Inside a sampler's column a flat cable, 7 wide and 1 thick, feeds the moving arm. It must never touch the lead screw or the carriage. Design the fixed piece that parts them and holds the cable's standing half.

Datum: lead screw axis, 26 above the column tube's foot; x right, y back, z up.
- Fix it to the bearing block's rear face, y 13.5, z -52 to -40: M3 at x -4.5 and 5.5, z -47.5
- The cable's middle runs at y 19; it comes from below, on the right
- Its moving end, on the left, travels from z 2 to 134
- Carriage: back at y 12; its neck sweeps x -12 to -3.5, y 12 to 23, above z 20
- A cable carrier passes left of x -10.6
- Column inside: x 13.5, y 24.5

The load is the cable alone. 200 a year.

One fold does both jobs. The flat web, just behind the carriage, is the partition. The flange on the right, 10.5 deep, is the wall that the cable is tied up against, and it stiffens a strip that stands 138 mm above its fixing.

The gaps are small, so I use 0.8 mm stainless. The web clears the carriage's back by 1.5. Below z -10 it is wide, to x -8; above, it steps back to x -2 and clears the neck by 1.5.

The cable is tied at z -30 and again at z 72. The upper tie is near the middle of the moving end's travel, at 68, so the hanging loop needs little spare length either way. At each tie, notches 3.2 high in bend and edge stop it from sliding.

It is cut by laser and folded once. The edges are brushed, since the cable lies on them.

CAD program (FreeCAD, mm):

```python
"""Cable guide. Parts the arm's flat cable from the lead screw. The cable is tied up its flange, turns, and hangs down from the upper tie"""

import math

import FreeCAD as App
import Part
from FreeCAD import Vector

RIGHT = Vector(1, 0, 0)
BACK = Vector(0, 1, 0)


def both(half, middle=0):
    return middle - half, middle + half


CLEAR = {2: 2.4, 2.5: 2.9, 3: 3.4, 4: 4.5, 5: 5.5}  # ISO 273, medium
FLAG = 0.8
LAYER = 1.1
Z_BEARING_Z = (-52, -40)
TONGUE_Y = (15, 23)
TONGUE_ROOT_X = -3.5
LOOP_Y = sum(TONGUE_Y) / 2
LOOP_WIDE = 7
GUIDE_X, GUIDE_Y, GUIDE_Z, GUIDE_STEP_XZ, GUIDE_TIE_Z = (-8, 11.8), (13.5, 24), (Z_BEARING_Z[0], 98), (TONGUE_ROOT_X + 1.5, -10), (-30, 72)
GUIDE_SCREWS = [Vector(x, GUIDE_Y[0], -47.5) for x in (-4.5, 5.5)]
TIE_NOTCH = 3.2


def block(x, y, z):
    """A box between two x, two y and two z."""
    return Part.makeBox(x[1] - x[0], y[1] - y[0], z[1] - z[0], Vector(x[0], y[0], z[0]))


def outline(corners, y, t):
    """A plate from y to y + t, through (x, z) or (x, z, corner radius)."""
    points = [Vector(c[0], y, c[1]) for c in corners]
    plate = Part.Face(Part.makePolygon(points + points[:1])).extrude(BACK * t)
    for c in corners:
        if len(c) == 3:
            middle = Vector(c[0], y + t / 2, c[1])
            edges = [e for e in plate.Edges if e.CenterOfMass.distanceToPoint(middle) < 1e-4]
            plate = plate.makeFillet(c[2], edges)
    return plate


def flange(start, end, out, up, high, t):
    """A square bend of inside radius t and its leg. The outer corner runs from start to end."""
    def at(u, v):
        return start + out * u + up * v

    def bend(r):
        """The middle of the bend's arc of radius r."""
        return at(-2 * t + r * math.sqrt(0.5), 2 * t - r * math.sqrt(0.5))

    profile = Part.Wire([
        Part.LineSegment(at(-2 * t, t), at(-2 * t, 0)).toShape(),
        Part.Arc(at(-2 * t, 0), bend(2 * t), at(0, 2 * t)).toShape(),
        Part.LineSegment(at(0, 2 * t), at(0, high)).toShape(),
        Part.LineSegment(at(0, high), at(-t, high)).toShape(),
        Part.LineSegment(at(-t, high), at(-t, 2 * t)).toShape(),
        Part.Arc(at(-t, 2 * t), bend(t), at(-2 * t, t)).toShape(),
    ])
    return Part.Face(profile).extrude(end - start)


t, (left, right), (front, back), (low, high), (waist, step), (near, far) = FLAG, GUIDE_X, GUIDE_Y, GUIDE_Z, GUIDE_STEP_XZ, both(LOOP_WIDE / 2, LOOP_Y)
guide = outline([(left, low), (right - 2 * t, low), (right - 2 * t, high), (waist, high, 2), (waist, step, 2), (left, step, 2)], front, t)
guide = guide.fuse(flange(Vector(right, front, low), Vector(right, front, high), RIGHT, BACK, back - front, t)).removeSplitter()

cuts = []
for z in GUIDE_TIE_Z:  # each tie passes through the bend and round a notch
    cuts.append(block((right - 2 * t - LAYER, right), (front, near), both(TIE_NOTCH / 2, z)))
    cuts.append(block((right - t, right), (far, back), both(TIE_NOTCH / 2, z)))
for point in GUIDE_SCREWS:
    cuts.append(Part.makeCylinder(CLEAR[3] / 2, t, point, BACK))
guide = guide.cut(cuts).removeSplitter()

result = guide
Part.show(result)
```
